At the free end of each welding station, the customer's fixture bolts to this part, which turns with it on a spindle. Fixture pattern: four M10 threads and two 8 mm H7 dowel holes on a 95 mm circle, the dowels on one diameter and the threads 45° from them. The spindle is 30 mm in diameter and ends in a 25.05 mm nose, 23 mm long; take its shoulder as datum. The fixture's face lies 24 mm in front of it. The spindle also slides. When it is pushed 12 mm back, your part's rear must land on the bearing's inner ring, 30 mm inside and 44 mm outside, and act as the stop. In the worst case the whole load sits at this end: 2.9 kN across the axis, at the fixture's face. The fixture does the driving. 300 a year.

The joint to the spindle must carry bending with nothing in the fixture's way, so the flange is pressed on. It is turned from C45 with a ground 25 mm bore, 0.05 mm under the nose.

That fit presses with about 157 MPa and grips 0.12 × 157 × π × 25 × 23 = 34 kN endwise, without key or screw. The bore is 24 mm long, so the nose ends 1 mm below the fixture's face. The load acts 12.5 mm from the middle of the seat, and bends the joint with 2.9 kN × 12.5 mm = 36 N m. Together, load and bending add 2900 / (25 × 23) + 6 × 36 000 / (25 × 23²) = about 21 MPa at the seat's edge, well under the fit's pressure.

The disc is 120 mm across and 12 mm thick, enough for the M10 threads. Behind it the hub tapers from 76 to 50 mm. At 76 mm it clears the threaded holes, which run right through; at 50 mm its end covers the bearing ring that stops it.

The part in build123d (millimetres):

```python
"""Tail flange. z = 0 is the fixture's face; the spindle's shoulder, the brief's datum, lies at z = -24."""

import math
from typing import NamedTuple
from build123d import *

PZ = (0, 0, 1)
PITCH = {3: 0.5, 4: 0.7, 5: 0.8, 6: 1, 8: 1.25, 10: 1.5, 12: 1.75, 16: 2}  # ISO 261, coarse
LEAD_IN = 0.5  # chamfer on bores, pilots and shaft ends


class Holes(NamedTuple):
    """Like holes in one face. out points out of the metal; depth is a tapped hole's thread, or the wall if it goes through."""

    spots: list
    out: tuple
    d: float
    depth: float
    kind: str = "plain"  # plain, tapped, fit (H7) or countersunk
    through: bool = True
    sink: tuple = ()
    fine: float = 0

    @property
    def pitch(self):
        return self.fine or PITCH[self.d]

    @property
    def core(self):
        return math.ceil(round(10 * (self.d - self.pitch), 3)) / 10

    def places(self, lift=0):
        return [Plane(Vector(p) + Vector(self.out) * lift, z_dir=self.out).location for p in self.spots]

    def backs(self, lift=0):
        """The places at the holes' other ends."""
        return [place * Rot(180, 0, 0) for place in self.places(-self.depth - lift)]


class Turned(NamedTuple):
    """A round piece along z. Each step is (diameter, z where it ends), or (first diameter, last diameter, z) for a cone."""

    start: float
    outside: list
    inside: list = ()
    edge: float = LEAD_IN

    def line(self, inner=False):
        """(r, z) along the outside or the bore, with its outer corners chamfered."""
        steps, sign, z, points = self.inside if inner else self.outside, -1 if inner else 1, self.start, []
        for k, step in enumerate(steps):
            first, last, end = step[0] / 2, step[-2] / 2, step[-1]
            before = self.edge * 2 if k == 0 else sign * (first - steps[k - 1][-2] / 2)
            after = self.edge * 2 if k == len(steps) - 1 else sign * (last - steps[k + 1][0] / 2)
            a, b = (min(self.edge, rise / 2) if rise > 0.2 and first == last and first else 0 for rise in (before, after))
            points += [(first - sign * a, z), (first, z + a), (last, end - b), (last - sign * b, end)]
            z = end
        return [p for p, q in zip(points, [None] + points) if p != q]


def circle_of(d, count, z, first=0, at=(0, 0)):
    """Evenly spaced spots on a bolt circle."""
    turns = [math.radians(first + 360 * k / count) for k in range(count)]
    return [(at[0] + d / 2 * math.cos(t), at[1] + d / 2 * math.sin(t), z) for t in turns]


FLANGE_D = 120
FLANGE_T = 12
FLANGE_HUB = 24
NOSE_D = 25
FLANGE_CIRCLE = 95
TAIL_FLANGE = Turned(-FLANGE_HUB, [(50, 76, -FLANGE_T), (FLANGE_D, 0)], [(NOSE_D, 0)], 1)
FLANGE_TAPS = Holes(circle_of(FLANGE_CIRCLE, 4, 0, 45), PZ, 10, FLANGE_T, "tapped")
FLANGE_DOWELS = Holes(circle_of(FLANGE_CIRCLE, 2, 0), PZ, 8, FLANGE_T, "fit")


def drill(*patterns):
    """Cuts hole patterns into the piece that is being built."""
    for holes in patterns:
        r = holes.d / 2
        line = [(r, 0), (r, -holes.depth)]
        if holes.kind == "fit":
            line[:1] = [(r + LEAD_IN, 0), (r, -LEAD_IN)]
        elif holes.kind == "countersunk":
            line[:1] = [(holes.sink[0] / 2, 0), (r, r - holes.sink[0] / 2)]
        elif holes.sink:
            line[:1] = [(holes.sink[0] / 2, 0), (holes.sink[0] / 2, -holes.sink[1]), (r, -holes.sink[1])]
        if holes.kind == "tapped" and not holes.through:  # drilled two pitches past the thread
            line += [(holes.core / 2, -holes.depth), (holes.core / 2, -holes.depth - 2 * holes.pitch)]
        cutter = Solid.revolve(Face(Wire.make_polygon([(x, 0, z) for x, z in [(0, 0), *line, (0, line[-1][1])]])), 360, Axis.Z)
        with Locations(*holes.places()):
            add(cutter, mode=Mode.SUBTRACT)


def half_section(turned):
    outside = turned.line()
    inside = turned.line(inner=True) or [(0, outside[0][1]), (0, outside[-1][1])]
    return Plane.XZ * outline(outside + inside[::-1])


def outline(points, radius=0):
    """A polygon with round corners; a point's third number is its own radius."""
    turn = sum(a[0] * b[1] - a[1] * b[0] for a, b in zip(points, [*points[1:], points[0]]))
    with BuildSketch() as sketch:
        Polygon(*[p[:2] for p in points[:: 1 if turn > 0 else -1]], align=None)
        for x, y, *own in points:
            if r := own[0] if own else radius:
                fillet(sketch.vertices().sort_by_distance((x, y, 0))[0], r)
    return sketch.sketch


def turned_piece(turned, *patterns):
    with BuildPart() as piece:
        revolve(half_section(turned), Axis.Z)
        drill(*patterns)
    return piece.part


result = turned_piece(TAIL_FLANGE, FLANGE_TAPS, FLANGE_DOWELS)
```
